A humanoid robot's head has an opening in its right side shell that needs an ear-like pod to close it. There is nothing behind it but an inner shell. Measured from the middle between the hips, y back and z up, the opening's corners are at (y, z) = (-8, 452), (-10, 484), (18, 514), (44, 508) and (30, 456), rounded by 4 to 20 mm. The head's skin there is about 76 from the middle at z = 470 and 88 at z = 505; the inner shell's surface lies 2.15 beneath it. The pod will be the widest point of the head, so it takes the first sideways knock to the head. The builder needs 50 a year.

The inner face has to follow a doubly curved shell, and the number is small, so I print the pod in PA12 and paint it with the rest of the head. Its back lies 2 mm under the skin, which leaves a bond line of 0.15 on the inner shell over the whole area but the slot. A knock is then spread over the shell and doesn't hang on a screw.

The outline follows the opening with about half a millimetre of gap. Seen from in front the pod is a wedge that peaks near z = 499, about 13 mm proud of the skin, and falls away above and below. A recess 3 deep and a 3 mm slot in its floor break up the outer face. The slot goes right through, about 10 mm, and ends on the inner shell, so the adhesive is kept back from its edge.

The model, in FreeCAD:

```python
"""Right ear."""

import math
import FreeCAD as App
import Part
from FreeCAD import Vector

THIN = 2
HELMET = ((441, 60, -76, 98, (2.4, 3.2)), (470, 76, -86, 110, (2.3, 3)), (505, 88, -95, 117, (2.3, 2.7)), (552, 91, -98, 118, 2.4), (586, 83, -86, 107, 2.3),
          (615, 65, -63, 85, 2.2), (635, 41, -34, 56, 2.1), (645, 12, -1, 23, 2))
VIEW = {"x": App.Rotation(Vector(1, 1, 1), 120), "y": App.Rotation(Vector(1, 0, 0), 90)}  # an outline seen along x is (y, z), along y (x, z)
WAY = {"x": Vector(1, 0, 0), "y": Vector(0, 1, 0)}
FAR = 500


def joined(bends):
    """The face inside a chain of bends, each (start, middle, end) of an arc or one sharp corner, with lines between."""
    edges = []
    for bend, following in zip(bends, bends[1:] + bends[:1]):
        if len(bend) == 3:
            edges.append(Part.Arc(*bend).toShape())
        if (bend[-1] - following[0]).Length > 1e-6:
            edges.append(Part.LineSegment(bend[-1], following[0]).toShape())
    return Part.Face(Part.Wire(edges))


def outline(*corners):
    """A polygon through corners (u, v), or (u, v, radius) where it is rounded."""
    points, bends = [Vector(c[0], c[1], 0) for c in corners], []
    for k, corner in enumerate(corners):
        p = points[k]
        if len(corner) == 2:
            bends.append([p])
            continue
        a, b = (points[k - 1] - p).normalize(), (points[(k + 1) % len(points)] - p).normalize()
        half, r = math.acos(a.dot(b)) / 2, corner[2]
        bends.append([p + a * (r / math.tan(half)), p + (a + b).normalize() * (r / math.sin(half) - r), p + b * (r / math.tan(half))])
    return joined(bends)


def slot(start, end, r):
    """The outline of a slot between two centres (u, v)."""
    a, b = Vector(*start, 0), Vector(*end, 0)
    along = (b - a).normalize() * r
    side = Vector(-along.y, along.x, 0)
    return joined([[b - side, b + along, b + side], [a + side, a - along, a - side]])


def prism(axis, face, start, end):
    face.Placement = App.Placement(WAY[axis] * start, VIEW[axis])
    return face.extrude(WAY[axis] * (end - start))


def spline(points, first, last):
    """A cubic spline through points at parameters 0, 1, 2..., with the given end derivatives."""
    n = len(points) - 1
    slopes = [first] + [(points[i + 1] - points[i - 1]) * 0.5 for i in range(1, n)] + [last]
    for _ in range(40):  # settles the slopes that make the curvature continuous
        for i in range(1, n):
            slopes[i] = ((points[i + 1] - points[i - 1]) * 3 - slopes[i - 1] - slopes[i + 1]) * 0.25
    poles = [points[0], points[0] + first * (1 / 3)]
    poles += [points[i] * 2 - points[i + 1] + (slopes[i] * 2 + slopes[i + 1]) * (1 / 3) for i in range(1, n)]
    poles += [points[n] - last * (1 / 3), points[n]]
    curve = Part.BSplineCurve()
    curve.buildFromPolesMultsKnots(poles, [4] + [1] * (n - 1) + [4], [float(i) for i in range(n + 1)], False, 3)
    return curve.toShape()


def section(z, half, low, high, n_low, n_high):
    """The outline across z. A fullness of 2 is an ellipse, 6 nearly a rectangle."""
    mid, edges, count = (low + high) / 2, [], 14
    for rise, n in ((high - mid, n_high), (low - mid, n_low)):
        turns = [k * math.pi / 200 for k in range(201)]
        fine = [(half * math.copysign(abs(round(math.cos(t), 9)) ** (2 / n), math.cos(t)), mid + rise * abs(round(math.sin(t), 9)) ** (2 / n)) for t in turns]
        run = [0]
        for a, b in zip(fine, fine[1:]):
            run.append(run[-1] + math.dist(a, b))
        points = []
        for k in range(count + 1):
            s = run[-1] * k / count
            i = min(sum(r <= s for r in run) - 1, len(run) - 2)
            x, y = (a + (b - a) * (s - run[i]) / (run[i + 1] - run[i]) for a, b in zip(fine[i], fine[i + 1]))
            points.append(Vector(x, y, z))
        way = Vector(0, math.copysign(run[-1] / count, rise), 0)
        edges.append(spline(points, way, way * -1))
    return Part.Wire(edges)


def even(rows):
    """Rows at even steps, on curves that pass through the given ones and never overshoot them."""
    steps = [math.hypot(b[0] - a[0], max(abs(v - u) for u, v in zip(a[1:4], b[1:4]))) for a, b in zip(rows, rows[1:])]
    rates = [[(v - u) / h for u, v in zip(a, b)] for a, b, h in zip(rows, rows[1:], steps)]
    slopes = [rates[0], *([2 * p * q / (p + q) if p * q > 0 else 0 for p, q in zip(a, b)] for a, b in zip(rates, rates[1:])), rates[-1]]
    out, count = [], min(2 * len(rows) + 2, 26)
    for i in range(count):
        s, k = i * sum(steps) / (count - 1), 0
        while k < len(steps) - 1 and s > steps[k]:
            s, k = s - steps[k], k + 1
        t, h = s / steps[k], steps[k]
        out.append([(1 + 2 * t) * (1 - t) ** 2 * a + t * (1 - t) ** 2 * h * p + t * t * (3 - 2 * t) * b + t * t * (t - 1) * h * q
                    for a, b, p, q in zip(rows[k], rows[k + 1], slopes[k], slopes[k + 1])])
    return out


def body(rows, inset):
    """A smooth solid along z through rows, its surface moved in by inset. It is open at the bottom and shut (flat) at the top."""
    rows = [(*r[:4], *(r[4] if isinstance(r[4], tuple) else (r[4], r[4]))) for r in rows]
    rows, moved = even(rows), []
    for k, (z, half, low, high, *n) in enumerate(rows):
        a, b = rows[max(k - 1, 0)], rows[min(k + 1, len(rows) - 1)]
        dz, dw, dh = b[0] - a[0], b[1] - a[1], (b[3] - b[2] - a[3] + a[2]) / 2
        along = inset * dh / math.hypot(dz, dh)  # each row steps along the surface's normal, and narrows to suit its own slope
        across = lambda d: (inset * math.hypot(dz, d) - along * d) / dz
        moved.append([z + along, half - across(dw), low + across(a[2] - b[2]), high - across(b[3] - a[3]), *n])
    for k, near, z in ((0, moved[1], rows[0][0] - 0.3 * inset), (-1, moved[-2], rows[-1][0] - inset)):
        moved[k] = [v + (w - v) * (z - moved[k][0]) / (near[0] - moved[k][0]) for v, w in zip(moved[k], near)]
    return Part.makeLoft([section(*r) for r in moved], True, False, False, 8)


EAR_POD = ((0, 445), (66, 445), (91, 480, 60), (100, 499, 2), (91, 516), (0, 516))
EAR_RECESS = 3


def make_left_ear():
    pod = prism("y", outline(*EAR_POD), -FAR, FAR)
    recess = prism("x", outline((6, 462, 3), (12, 486, 3), (32, 493, 3), (23, 464, 3)), 0, FAR)
    ear = pod.cut(recess.cut(pod.translated(Vector(-EAR_RECESS, 0, 0))))
    ear = ear.cut(body(HELMET, THIN))
    ear = ear.common(prism("x", outline((-7.5, 452.5, 4), (-9.5, 484, 20), (18, 513.4, 10), (43.4, 507.6, 8), (29.6, 456.4, 6)), 0, FAR))
    return ear.cut(prism("x", slot((15, 483), (26, 487), 1.5), 0, FAR))


part = make_left_ear()

result = part.mirror(Vector(0, 0, 0), Vector(1, 0, 0))
Part.show(result)
```
